The right end of a moving bridge rides on a linear slide, and this plate joins the two. The datum is the middle of its underside, over the rail.

- **Below:** two guide blocks, 95 mm ahead and behind, each with M6 threads at 40 × 53 mm. A 25 mm belt is pressed up from beneath by a clamp with M5 threads at 40 × 38 mm, and its back would lie at 5.05 mm. A shock absorber's holder has M6 threads 57 mm inward, 11 mm to each side of the middle; it reaches 72 mm inward. At each end of the travel the plate's end trips a limit sensor that lies 2 mm beneath it, 46 to 64 mm inward.
- **Above:** the bridge's beam covers 25 to 85 mm behind the middle. Its underside has grooves for M6 nuts at 40 and 70 mm. From 15 mm outward the beam's end block sits on the plate too, from 85 mm behind to 25 mm ahead. The bridge's own carriage passes 4 mm above the plate, 5 to 21 mm ahead. A bracket needs M6 threads 123 mm behind, 42 mm inward and 2 mm outward.

A crash brings 3.8 kN through the absorber, with the mass of the bridge and all that it carries up to about 155 mm above the plate, when its vertical slide is raised. Sixty a year.

In a crash the bridge tries to tip with up to 3.8 × 155 = 589 N m, so it must be screwed down and not merely located. The slide blocks access from below up to 72 mm inward. I therefore run a tongue out to 120 mm there and put four M6 screws through it, 83 and 109 mm inward. The farther pair pulls 45 mm from the beam's edge, about 6.5 kN a screw, under three quarters of the 9 kN to which an M6 8.8 is tightened.

The plate is milled from 16 mm 6061-T6 on a vacuum table. It is 280 mm long, and outward it ends at 38 mm, 6 mm past the counterbores for the guide screws. Those counterbores are 8 mm deep, so the heads lie below the face on which the beam sits.

A groove 28 mm wide and 4.8 mm deep runs along the underside for the belt. Screwed home, the clamp squeezes the belt by 0.25 mm. All corners have a 7 mm radius, which one cutter can follow.

The part in CadQuery (millimetres):

```python
"""Y carriage plate."""

import cadquery as cq

BEAM_W = 80
BEAM_H = 60
SIDE_SLOTS = (15, 45)
GUIDE_X, GUIDE_PITCH = 95, (40, 53)
CARRIAGE_L = 280
CARRIAGE_T = 16
ABSORBER_OFF = 17
HOLDER_PITCH = 22
BELT_WAY = (28, 4.8)
BELT_CLAMP_PITCH = (40, 38)
MODULE_X = 685
AT_Y = -160
BRIDGE_BACK = AT_Y + 85
BRACKET_X = 665
BRACKET_FOOT = 38
BRACKET_PITCH = 44
Y_CARRIAGE_OUT, Y_CARRIAGE_IN, TONGUE_IN, TONGUE_SCREWS = 38, 72, 120, (83, 109)  # from the rail's middle; the bridge's beam is screwed down on the plate's tongue
CLEAR = {3: 3.4, 4: 4.5, 5: 5.5, 6: 6.6, 8: 9, 10: 11}
SINK = {4: 8, 5: 10, 6: 11}


def grid(dx, dy, about=(0, 0)):
    return [(about[0] + i * dx / 2, about[1] + j * dy / 2) for i in (-1, 1) for j in (-1, 1)]


def row(count, pitch):
    return [(k - (count - 1) / 2) * pitch for k in range(count)]


GUIDE_SCREWS = [p for s in (-1, 1) for p in grid(*GUIDE_PITCH, (s * GUIDE_X, 0))]


def holder_screws(side):
    return [(x, side * (BEAM_W / 2 + ABSORBER_OFF)) for x in row(2, HOLDER_PITCH)]


def tongue_screws(side):
    return [(AT_Y - BRIDGE_BACK + x, side * y) for x in SIDE_SLOTS for y in TONGUE_SCREWS]


TONGUE_FRONT = AT_Y - BRIDGE_BACK + BEAM_H


def y_carriage_plate(side):
    """Its wide side and its tongue lie inward, under the bridge."""
    half, outer, inner, tip = CARRIAGE_L / 2, -side * Y_CARRIAGE_OUT, side * Y_CARRIAGE_IN, side * TONGUE_IN
    belt_way = cq.Workplane("XY").box(CARRIAGE_L, *BELT_WAY, centered=(True, True, False))
    bracket_holes = [(AT_Y - BRIDGE_BACK - BRACKET_FOOT, side * (MODULE_X - BRACKET_X) + y) for y in row(2, BRACKET_PITCH)]
    return (
        cq.Workplane("XY")
        .polyline([(-half, outer), (half, outer), (half, inner), (TONGUE_FRONT, inner), (TONGUE_FRONT, tip), (-half, tip)])
        .close()
        .extrude(CARRIAGE_T)
        .edges("|Z")
        .fillet(7)
        .cut(belt_way)
        .faces(">Z")
        .workplane(origin=(0, 0, CARRIAGE_T))
        .tag("top")
        .pushPoints(GUIDE_SCREWS + holder_screws(side))
        .cboreHole(CLEAR[6], SINK[6], 8)
        .workplaneFromTagged("top")
        .pushPoints(grid(*BELT_CLAMP_PITCH))
        .cboreHole(CLEAR[5], SINK[5], 7)
        .workplaneFromTagged("top")
        .pushPoints(bracket_holes)
        .hole(6)
        .workplaneFromTagged("top")
        .pushPoints(tongue_screws(side))
        .hole(CLEAR[6])
    )


result = y_carriage_plate(-1)
```
